Sound from a toy puppy's chest has to get out, and children's fingers and pencils have to stay away from the cone. Please design the grille.

Datum: the grille's axis and the front face of the groove that holds it.

- The torso's two halves close on it from left and right. Their groove is 31.4 mm across and 1.6 mm wide, with a notch on the left and right, 2.6 mm wide and reaching 17 mm from the axis.
- Ahead of the groove the opening is 28.7 mm across. The bezel ends 6 mm ahead of the datum, and the grille may stand up to 3 mm proud of it.
- The loudspeaker, 28 mm across and 0.5 W, is fixed to the grille's back by a flat rim, 24 mm inside and 28 mm outside.

Nothing thicker than 2 mm may pass. A thumb 10 mm wide presses with 30 N. The openings should stand upright on the dog. We build 100,000 a year.

The torso halves can trap the grille, so it needs no screws: a flange 31.2 mm across and 1.5 mm thick sits in the groove. Two keys, 2.4 mm wide, enter the notches and keep the slots upright.

It is moulded in ABS. The six slots run straight through, so core and cavity meet in them and no slide is needed. They are 1.4 mm wide, which keeps a 2 mm rod out, and 11 to 20 mm long to suit the round face. Together they open about 132 mm², or 28% of the area inside the wall.

The front is a shallow dome, 1.8 mm thick in the middle, that rises about 2 mm past the bezel. The bars between slots are 2.3 mm wide. A thumb bears on about three, so each takes 10 N. As a flat bar 20 mm long with fixed ends, that is 25 N mm and 20 MPa, about half of what ABS yields at.

The back of the flange is flat, and the loudspeaker's rim is glued to it.

The model, in FreeCAD:

```python
"""Grille. Drawn from its front; the loudspeaker's rim is glued on its back."""

import math

import FreeCAD as App
import Part
from FreeCAD import Vector

PLAY = 0.1
GRILLE_R = 14.2
GRILLE_SLOTS, GRILLE_PITCH, GRILLE_SLOT_W = (11, 17, 20, 20, 17, 11), 3.7, 1.4
GRILLE_DOME, GRILLE_FLANGE, GRILLE_FLANGE_R, GRILLE_KEY = 2.6, (8, 9.5), 15.6, 1.2
RIB = 1.8


def dome_arc(z, end):
    """Arc in the XZ plane that leaves the Z axis square at height z and runs to end."""
    rise = end.z - z
    radius = (end.x ** 2 + rise ** 2) / (2 * rise)
    half = math.atan2(rise, end.x)
    middle = Vector(radius * math.sin(half), 0, z + radius * (1 - math.cos(half)))
    return Part.Arc(Vector(0, 0, z), middle, end).toShape()


def slot(x, length, width, height):
    """Round-ended slot along Y, centred on (x, 0), from z = 0 up."""
    r = width / 2
    y = length / 2 - r
    a, b = Vector(x + r, -y, 0), Vector(x + r, y, 0)
    c, d = Vector(x - r, y, 0), Vector(x - r, -y, 0)
    outline = Part.Wire([
        Part.makeLine(a, b),
        Part.Arc(b, Vector(x, y + r, 0), c).toShape(),
        Part.makeLine(c, d),
        Part.Arc(d, Vector(x, -y - r, 0), a).toShape(),
    ])
    return Part.Face(outline).extrude(Vector(0, 0, height))


inside, back = GRILLE_R - RIB, GRILLE_FLANGE[1]
points = [Vector(x, 0, z) for x, z in (
    (GRILLE_R - 0.9, GRILLE_DOME - 0.9),
    (GRILLE_R - PLAY, GRILLE_DOME),
    (GRILLE_R, GRILLE_FLANGE[0]),
    (GRILLE_FLANGE_R, GRILLE_FLANGE[0]),
    (GRILLE_FLANGE_R, back),
    (inside, back),
    (inside - PLAY, GRILLE_DOME + 0.6),
)]
edges = [dome_arc(0, points[0])]
edges += [Part.makeLine(p, q) for p, q in zip(points, points[1:])]
edges += [dome_arc(RIB, points[-1]), Part.makeLine(Vector(0, 0, RIB), Vector(0, 0, 0))]
profile = Part.Face(Part.Wire(edges))
grille = profile.revolve(Vector(0, 0, 0), Vector(0, 0, 1), 360)

# keys that keep the slots upright
keys = [
    Part.makeBox(2 * GRILLE_KEY, 2 * GRILLE_KEY, GRILLE_FLANGE[1] - GRILLE_FLANGE[0],
                 Vector(s * GRILLE_FLANGE_R - GRILLE_KEY, -GRILLE_KEY, GRILLE_FLANGE[0]))
    for s in (-1, 1)
]
grille = grille.fuse(keys).removeSplitter()
corners = [
    e for e in grille.Edges
    if abs(e.CenterOfMass.x) > GRILLE_FLANGE_R + GRILLE_KEY / 2
    and len(e.Vertexes) == 2
    and (e.Vertexes[0].Point - e.Vertexes[1].Point).cross(Vector(0, 0, 1)).Length < 1e-6
]
grille = grille.makeChamfer(0.4, corners)

slots = [
    slot((k - (len(GRILLE_SLOTS) - 1) / 2) * GRILLE_PITCH, length, GRILLE_SLOT_W, GRILLE_FLANGE[0])
    for k, length in enumerate(GRILLE_SLOTS)
]
grille = grille.cut(slots)

result = grille
Part.show(result)
```
